We need the top half of the centre body of a hand-thrown flying wing of at most 1 kg, 10,000 a year. Datum: centre line x = 0, nose y = 0, ground z = 0.

The lower body closes it from below, with the joint at z = 37. The wing seams start at x = ±144, y = 145 and toe in 0.06 mm per mm to y = 406; the wing root is 30 mm thick. On the joint lie a 9 mm spar sleeve across the body at y = 298 and 6 mm pin sleeves at y = 207. A 32 mm square motor mount ends at y = 412.5, centred at z = 46. The joint also takes the wings' 14 mm wide locking tongues at y = 252, two servo sockets, 20 × 10.4 × 5 mm, at y = 314, and a pitot tube with a 6.5 mm collar at x = -116, z = 38, whose hose runs inward along the joint.

In the nose a camera centred at y = 12, z = 34 looks 20° down through a surround 43 × 35.5 mm. Two 2.9 mm antennas stand upright under the canopy, at x = 42, y = 255 and at x = -46, y = 180.

A canopy 128 mm wide, from y = 42 to 358, seats at z = 73 on four 6 × 3 mm magnets at x = ±39, y = 92 and 295. A fingertip lifts it from behind. The battery, 112 × 39 mm about y = 112, comes out under it by hand. Pull-outs put 39 N through the spar.

This piece is mostly volume, so mass decides how it's built. I mould it in 150 g/L foam as a 3 mm skin, open below, with 3 mm cross ribs at y = 128, 166, 207 and 286. The first three stand close together where the thrower's hand squeezes.

Half of each sleeve's seat is moulded into the joint, so gluing on the lower body traps the spar sleeve all round. The motor mount's seat is divided by the joint too.

The canopy sits in a recess with its floor at z = 73. Each magnet has a pocket 3 mm deep in a foam pad, which keeps its pull off the bare skin. Behind the canopy a notch 24 mm wide and 13 mm deep, with 4 mm walls, takes the fingertip.

The bay opening widens to 88 mm beside the battery, leaving about 24 mm a side for fingers. Ribs have 0.5° of draft and the rebate for the lower body 2°, so the moulding leaves its tool without slides for them.

The part in build123d (millimetres):

```python
"""Upper body."""

import functools
import math
from build123d import *

DATUM = 34  # height of the root chord over the floor
ROOT_X, ROOT_Y, TOE = 144, 145, 0.06  # the wing seam at the leading edge, and how far it runs inward a mm
EDGE = 3  # trailing edge
TAIL_Y = 412
BODY_ROWS = [  # x; y and z of nose, crest, keel and tail; the tail's thickness
    (0, 0, 8, 215, 67, 232, -38, TAIL_Y, 12, 44),
    (20, 6, 8, 217, 66, 232, -37, TAIL_Y, 12, 42),
    (40, 26, 7, 224, 63, 232, -32, 411, 9, 30),
    (60, 59, 5, 234, 57, 232, -25, 408, 5, 15),
    (81, 92, 2, 243, 43, 232, -18, 403, 2, 6),
    (102, 113, 0, 242, 27, 233, -15, 400, 1, EDGE),
    (123, 130, 0, 237, 19, 234, -14, 401, 0, EDGE),
    (ROOT_X, ROOT_Y, 0, 236, 17, 236, -13, 406, 0, EDGE),
]
DRAFT, FOAM_DRAFT, RIB_DRAFT = 1, 2, 0.5
GLUE = 0.1
SKIN = 3
SPLIT = 37  # joint of the upper and lower mouldings
BELLY = [(28, 30), (44, 50), (60, 78), (78, 102), (100, 122), (125, 141), (160, 164), (160, 358), (110, 366), (81, 388), (58, 400), (40, 404), (30, 425)]  # lower moulding
BODY_HOLLOW = [(26, 33), (41, 52), (57, 80), (76, 104), (98, 124), (123, 143), (140, 154), (128, 358), (109, 363), (80, 385), (57, 397), (25, 401), (25, 387)]
FRAME_Y, FRAME_IN, FRAME_OUT = (128, 166, 207, 286), 30, 140  # closest where the hand grips for the launch
FRAMES = [*(((FRAME_IN + FRAME_OUT) / 2, y, FRAME_OUT - FRAME_IN, SKIN, 0) for y in FRAME_Y), (108, 207, 8, 11, 0), (131, 298, 10, 15, 0), (123, 314, 26, 16, 0)]  # both mouldings
BULKHEAD = (0, 45.5, 42, 13, 0)  # crushes between camera and battery when it noses in
UPPER_PADS = [(54, 92, 52, SKIN, 0)]  # ribs under the front magnets
CANOPY = [(0, 42), (14, 45), (28, 55), (42, 75), (53, 103), (61, 136), (64, 172), (63, 207), (58, 255), (50, 295), (37, 330), (20, 352), (0, 358)]
CANOPY_GAP = 0.4
SKIRT_FLARE = 0.6
DECK = 73
NOTCH_SIZE = (24, 34)
NOTCH_Y = 362
NOTCH_DEPTH = 13
NOTCH_WALL = 4
BAY = [(22, 52), (26, 70), (26, 112), (44, 118), (44, 146), (30, 152), (30, 300), (26, 326)]  # widest where the fingers take the battery
MAGNET_D, MAGNET_H, MAGNET_X = 6, 3, 39
BAR_Y = {"Front": 92, "Rear": 295}
MAGNETS = [(side * MAGNET_X, y) for y in BAR_Y.values() for side in (1, -1)]
PITOT_X, PITOT_Y, PITOT_Z, PITOT_D, PITOT_L, PITOT_COLLAR = -116, 105, 38, 6.5, 48, (28, 42)  # its mouth stands ahead of the flow round the leading edge
PITOT_PAD = (PITOT_X, 143, 13, 16, 0)  # the collar stops on a shoulder in it
HOSE_WAY, HOSE_D, WAY_BEND = [(PITOT_X, 150), (PITOT_X, 186), (-84, 228), (-20, 228)], 3.6, 20
CAMERA_WAY = [(-35, 84), (-35, 172)]  # its lead through the frames
ANTENNAS = {"control": (42, 255, 31), "video": (-46, 180, 20)}  # x, y and length; upright in the deck, under the canopy
ANTENNA_D, ANTENNA_SEAT = 2.9, 9
EYE_Y = 12
EYE_Z = 34
EYE_TILT = 20
EYE_HOLE = 21
SURROUND_W, SURROUND_UP, SURROUND_DOWN, SURROUND_WALL = 43, 12.5, 23, 1.5
NOSE_SLOT = 37
SPAR_Y = 298
SPAR_L = 599
SLEEVE_D = 9
PIN_Y = 207
BUSH_D = 6
BUSH_X = 107
LOCK_X = 115
LOCK_Y = 252
TONGUE_W = 14
TONGUE_BOSS = 5
LEAD_Y = 314
SOCKET_X = 113
SOCKET_SIZE = (20, 10.4, 5)
JOINT_X, JOINT_RISE = 230, 3  # the joint is level as far as this, which is beyond this part; in the wings it then follows the dihedral
THRUST_Z = 46
MOUNT_W = 32
MOUNT_L = 22
MOUNT_WALL = 1.6
MOUNT_FLANGE = 3.5
ON = (Align.CENTER, Align.CENTER, Align.MIN)
UNDER = (Align.CENTER, Align.CENTER, Align.MAX)


def level(z):
    return Plane.XY.offset(z)


EYE = Pos(0, EYE_Y, EYE_Z) * Rot(90 + EYE_TILT, 0, 0)
MOUNT = Pos(0, TAIL_Y + 0.5, THRUST_Z) * Rot(-90, 0, 0)


def fall(s):
    return s * s * (1.4 - 0.4 * s)


def flank(nose, crest, tail):
    """One side of an aerofoil: a quarter ellipse to its crest, then a cubic to its tail."""
    front = [(crest[0] + (nose[0] - crest[0]) * math.cos(a), nose[1] + (crest[1] - nose[1]) * math.sin(a)) for a in map(math.radians, range(15, 91, 15))]
    rear = [(crest[0] + (tail[0] - crest[0]) * s, crest[1] + (tail[1] - crest[1]) * fall(s)) for s in (0.24, 0.45, 0.64, 0.82, 1)]
    return front + rear


def aerofoil(place, nose, crest, keel, tail, edge):
    outline = (*flank(nose, crest, (tail[0], tail[1] + edge / 2))[::-1], nose, *flank(nose, keel, (tail[0], tail[1] - edge / 2)))
    points = [place(*p) for p in outline]
    return Face(Wire([Edge.make_spline(points, parameters=list(range(len(points)))), Edge.make_line(points[-1], points[0])]))


def rib(x, z, toe, cant):
    """Places a rib's (y, height) in the aircraft."""
    a = math.radians(cant)
    return lambda y, h: Vector(x - toe * (y - ROOT_Y) - h * math.sin(a), y, DATUM + z + h * math.cos(a))


def body_ribs(wall=0):
    rows = [(-r[0], *r[1:]) for r in BODY_ROWS[:0:-1]] + BODY_ROWS
    return [(rib(x * (1 - wall / ROOT_X), 0, TOE * x / ROOT_X, 0), (ny + wall, nz), (cy, cz - wall), (ky, kz + wall), (ty, tz), max(edge - 2 * wall, 1))
            for x, ny, nz, cy, cz, ky, kz, ty, tz, edge in rows]


def cored(rib, upper, lower, ahead):
    """The inside of a rib's skin, which ends where the section is little more than two skins thick."""
    place, nose, crest, keel, tail, edge = rib
    run = min(0.98, (1 - max(0, upper + lower + 1.5 - edge) / (crest[1] - keel[1] - edge)) ** 0.6)
    y = crest[0] + (tail[0] - crest[0]) * run
    top, bottom = (z + (tail[1] + way * edge / 2 - z) * fall((y - start) / (tail[0] - start)) for (start, z), way in ((crest, 1), (keel, -1)))
    top, bottom = top - upper, bottom + lower
    return place, (nose[0] + ahead, nose[1]), (crest[0], crest[1] - upper), (keel[0], keel[1] + lower), (y, (top + bottom) / 2), top - bottom


def lofted(ribs):
    with BuildPart() as skin:
        loft([aerofoil(*r) for r in ribs])
    return skin.part


@functools.cache
def body_skin(wall=0):
    return lofted(body_ribs(wall))


@functools.cache
def body_core(wall=SKIN):
    ribs = body_ribs()
    slope = lambda k, part, axis: (ribs[min(k + 1, len(ribs) - 1)][part][axis] - ribs[max(k - 1, 0)][part][axis]) / (2 * BODY_ROWS[1][0])
    return lofted([cored(r, *(wall * math.hypot(1, slope(k, *which)) for which in ((2, 1), (3, 1), (1, 0)))) for k, r in enumerate(ribs)])


def symmetric(half):
    return [*half, *((-x, y) for x, y in half[::-1] if x)]


def prism(plane, outline, depth, taper=0, corner=0):
    with BuildPart() as part:
        with BuildSketch(plane) as plan:
            Polygon(*outline, align=None)
            if corner:
                fillet(plan.vertices(), corner)
        extrude(amount=depth, dir=plane.z_dir, taper=taper)
    return part.part


def pocket(at, length, width, depth, taper=FOAM_DRAFT, corner=1):
    """A rounded box from its floor at `at`, opening up (depth > 0) or down."""
    with BuildPart() as part:
        with BuildSketch(Plane(at if depth > 0 else at * Rot(180, 0, 0))):
            RectangleRounded(length, width, corner) if corner else Rectangle(length, width)
        extrude(amount=abs(depth), taper=-taper)
    return part.part


def bore(x, y, diameter, length):
    """A round seat along x, on the joint of the mouldings."""
    return Solid.make_cylinder(diameter / 2, length, Plane((x, y, SPLIT), (0, 0, 1), (1, 0, 0)))


def channel(way, diameter):
    points = [Vector(x, y, SPLIT) for x, y in way]
    with BuildPart() as part:
        with BuildLine() as path:
            FilletPolyline(*points, radius=WAY_BEND) if points[2:] else Line(*points)
        with BuildSketch(Plane(points[0], (0, 0, 1), points[1] - points[0])):
            Circle(diameter / 2)
        sweep(path=path.wire())
    return part.part


def canopy_plan(z, grow=0):
    half, middle = max(x for x, _ in CANOPY), (CANOPY[0][1] + CANOPY[-1][1]) / 2
    ring = symmetric(CANOPY[::-1])
    points = [Vector(x * (1 + grow / half), y + grow * (y - middle) / (middle - CANOPY[0][1]), z) for x, y in ring]
    return Face(Wire([Edge.make_spline(points, periodic=True)]))


def surround_window(grow=0):
    with BuildPart() as part:
        with BuildSketch(Plane(EYE).offset(-30)):
            with Locations((0, (SURROUND_UP - SURROUND_DOWN) / 2)):
                RectangleRounded(SURROUND_W + 2 * grow, SURROUND_UP + SURROUND_DOWN + 2 * grow, 1.5 + grow)
        extrude(amount=50)
    return part.part


@functools.cache
def surround_recess():
    return surround_window(0.3) - body_skin(SURROUND_WALL + GLUE)


def finger_notch(wall=0):
    return pocket(Pos(0, NOTCH_Y, DECK - NOTCH_DEPTH - wall), *(size + 2 * wall for size in NOTCH_SIZE), 40, corner=8 + wall)


def canopy_recess(wall=0):
    grow = SKIRT_FLARE + CANOPY_GAP + wall
    with BuildPart() as recess:
        loft([canopy_plan(DECK - wall, grow), canopy_plan(DECK + 35, grow + 0.6)])
    return recess.part


def joint_z(x):
    return SPLIT + max(0, abs(x) - JOINT_X) * math.tan(math.radians(JOINT_RISE))


def plan_prism(outline, start, way, depth, taper, corner=0):
    """A plan drawn up (way = 1) or down (-1) from the height `start`."""
    return prism(level(start) if way > 0 else level(start).reverse(), [(x, way * y) for x, y in outline], depth, taper, corner)


def hollow(core, outline, ribs, way):
    """The room between the skins, less the ribs of the upper (way = 1) or lower (-1) moulding."""
    with BuildPart() as room:
        add(core)
        add(plan_prism(outline, SPLIT + 8 - way * 16, way, 75, RIB_DRAFT, 2), mode=Mode.INTERSECT)
        add([pocket(Pos(x, y, joint_z(x) - way * 4) * Rot(0, 0, turn), length, width, way * 70, RIB_DRAFT, 0) for x, y, length, width, turn in ribs], mode=Mode.SUBTRACT)
    return room.part


def both_sides(ribs):
    return [(side * x, *rest) for x, *rest in ribs for side in (1, -1)]


def joint_pockets(way):
    """Seats in the body's joint face, in the upper (way = 1) or lower (-1) moulding."""
    front = MOUNT.position.Y - MOUNT_L
    seats = [
        bore(-SPAR_L / 2, SPAR_Y, SLEEVE_D + GLUE, SPAR_L), channel(HOSE_WAY, HOSE_D + 1.4), channel(CAMERA_WAY, 6),
        pocket(Pos(0, front + 10, THRUST_Z + way * (MOUNT_W / 2 + GLUE)), MOUNT_W + 2 * GLUE, 34, -way * 30, DRAFT),
        pocket(Pos(0, front + MOUNT_WALL / 2, THRUST_Z + way * (MOUNT_W / 2 + MOUNT_FLANGE + GLUE)), MOUNT_W + 2 * (MOUNT_FLANGE + GLUE), MOUNT_WALL + 2 * GLUE, -way * 32, DRAFT, 0.5),
        bore(-SOCKET_X - 1, LEAD_Y, 4.2, 2 * SOCKET_X + 2),
        Solid.make_cylinder(PITOT_D / 2 + GLUE, PITOT_COLLAR[1] + GLUE, Plane((PITOT_X, PITOT_Y, PITOT_Z), (0, 0, -1), (0, 1, 0))),
        pocket(Pos(PITOT_X, PITOT_Y + PITOT_COLLAR[1] + 2 * GLUE - 16, PITOT_Z + way * 0.5), PITOT_D + 3 * GLUE, 32, -way * 20, corner=0),
        pocket(Pos(PITOT_X, PITOT_Y + PITOT_L - 3, PITOT_Z + way * (HOSE_D / 2 + 0.3)), HOSE_D + 0.4, 10, -way * 8, DRAFT, 0.5),
    ]
    for side in (1, -1):
        seats += [
            bore(BUSH_X if side > 0 else -BUSH_X - 50, PIN_Y, BUSH_D + GLUE, 50),
            pocket(Pos(side * (SOCKET_X + 20), LEAD_Y, SPLIT + way * (SOCKET_SIZE[2] / 2 + GLUE)), 40.2, SOCKET_SIZE[1] + 2 * GLUE, -way * 4, corner=0.3),
        ]
    return seats


def belly_rebate():
    return plan_prism(symmetric(BELLY), SPLIT, -1, 45, -FOAM_DRAFT, 8)


def upper_body_hollows():
    """What the upper moulding has on its underside."""
    pads = [Pos(x, y, DECK - MAGNET_H - SKIN) * Cylinder(MAGNET_D / 2 + SKIN, 2 * SKIN, align=ON, mode=Mode.PRIVATE) for x, y in MAGNETS]
    pads += [pocket(Pos(x, y, DECK - ANTENNA_SEAT), 10, 10, ANTENNA_SEAT, corner=4) for x, y, _ in ANTENNAS.values()]
    ribs = [*both_sides(FRAMES + UPPER_PADS), BULKHEAD, PITOT_PAD]
    slot = EYE * Pos(0, EYE_HOLE / 2 + 0.2, -4) * Rot(-90, 0, 0)
    return [
        belly_rebate(), hollow(body_core(), symmetric(BODY_HOLLOW), ribs, 1) - canopy_recess(SKIN) - finger_notch(NOTCH_WALL) - pads, *joint_pockets(1),
        plan_prism(symmetric(BAY), DECK + 1, -1, 45, -RIB_DRAFT, 4),
        pocket(slot, NOSE_SLOT, 40, -36),
        *(pocket(Pos(side * (LOCK_X + 12), LOCK_Y, SPLIT + TONGUE_BOSS + 0.6), 42, TONGUE_W + 1, -8) for side in (1, -1)),
    ]


@functools.cache
def make_upper_body():
    hollows = [canopy_recess(), finger_notch(), surround_recess(), *upper_body_hollows()]
    with BuildPart() as body:
        add(body_skin())
        for room in hollows:
            add(room, mode=Mode.SUBTRACT)
        with Locations(*[(x, y, DECK) for x, y in MAGNETS]):
            Cylinder((MAGNET_D + GLUE) / 2, 2 * MAGNET_H, mode=Mode.SUBTRACT)
        with Locations(*[(x, y, DECK + 1) for x, y, _ in ANTENNAS.values()]):
            Cylinder((ANTENNA_D + GLUE) / 2, ANTENNA_SEAT + 2, align=UNDER, mode=Mode.SUBTRACT)
    return body.part


result = make_upper_body()
```
